A black facing is needed for the control area of a pasta cooker's steel front. Positions are from the thermostat's shaft axis, x to the right and y up.

1. The flat steel behind it runs from x = -170 to 170 between two posts, and from y = -45 to 135 between two bends.
2. Holes in the steel: 10 mm for shafts at x = 0 and 126, each with 4.5 mm screw holes 14 mm to either side, and 12.4 mm for lamps at x = 47 and 78. All are at y = 0.
3. The lamps' flanges are 15 mm across. The control screws' heads are 8 mm across and bear on the facing.
4. A drain tap at x = -90 has a 22 mm round shoulder, which must seat on bare steel.
5. It meets steam, salt splashes and daily wiping, and must leave no edge to catch a cloth.
6. 2,000 pieces a year.

Since the steel behind it takes the load, a thin film is enough: 0.3 mm black PET with adhesive on its back, cut on a steel-rule die. An edge that thin hardly catches a cloth.

It measures 338 x 123 mm, which leaves 1 mm to each post. The lower edge lies 44.5 mm below the shaft axis, just above the bend, so the film stays on flat steel and has no reason to lift.

Each hole for shafts, screws and lamps is 0.4 mm larger in diameter than the one in the steel, so a slightly misplaced film doesn't cover it. The lamps' flanges and the screws' heads still hide these edges. Round the tap the hole is 22.8 mm, so the shoulder clamps on metal and not on film. The narrowest web, between a shaft hole and its screw hole, is 6.3 mm, ample for the die.

The model, in CadQuery:

```python
"""Overlay."""

import cadquery as cq

CONTROL_Z = 95
TAP_X, THERMOSTAT_X, AMBER_X, GREEN_X, SWITCH_X = -90, 0, 47, 78, 126
OVERLAY, FILM = (338, 123), 0.3
OVERLAY_Z = 112
CONTROL_SCREWS = 28
LAMP_THREAD = 12
INLET_D = 22


def control_holes(body, extra=0):
    lamps = [(AMBER_X, 0), (GREEN_X, 0)]
    controls = [(THERMOSTAT_X, 0), (SWITCH_X, 0)]
    screws = [(x + dx, 0) for x, _ in controls for dx in (-CONTROL_SCREWS / 2, CONTROL_SCREWS / 2)]
    return (
        body.pushPoints(lamps).circle(LAMP_THREAD / 2 + 0.2 + extra).cutThruAll()
        .pushPoints(controls).circle(5 + extra).cutThruAll()
        .pushPoints(screws).circle(2.25 + extra).cutThruAll()
    )


overlay = (
    cq.Workplane("XY")
    .center(0, OVERLAY_Z - CONTROL_Z)
    .rect(*OVERLAY)
    .extrude(FILM)
    .edges("|Z")
    .fillet(1)
)
overlay = control_holes(overlay.workplane(origin=(0, 0, 0)), 0.2)
# the tap's shoulder bears on the steel
overlay = overlay.pushPoints([(TAP_X, 0)]).circle(INLET_D / 2 + 0.4).cutThruAll()

result = overlay
```
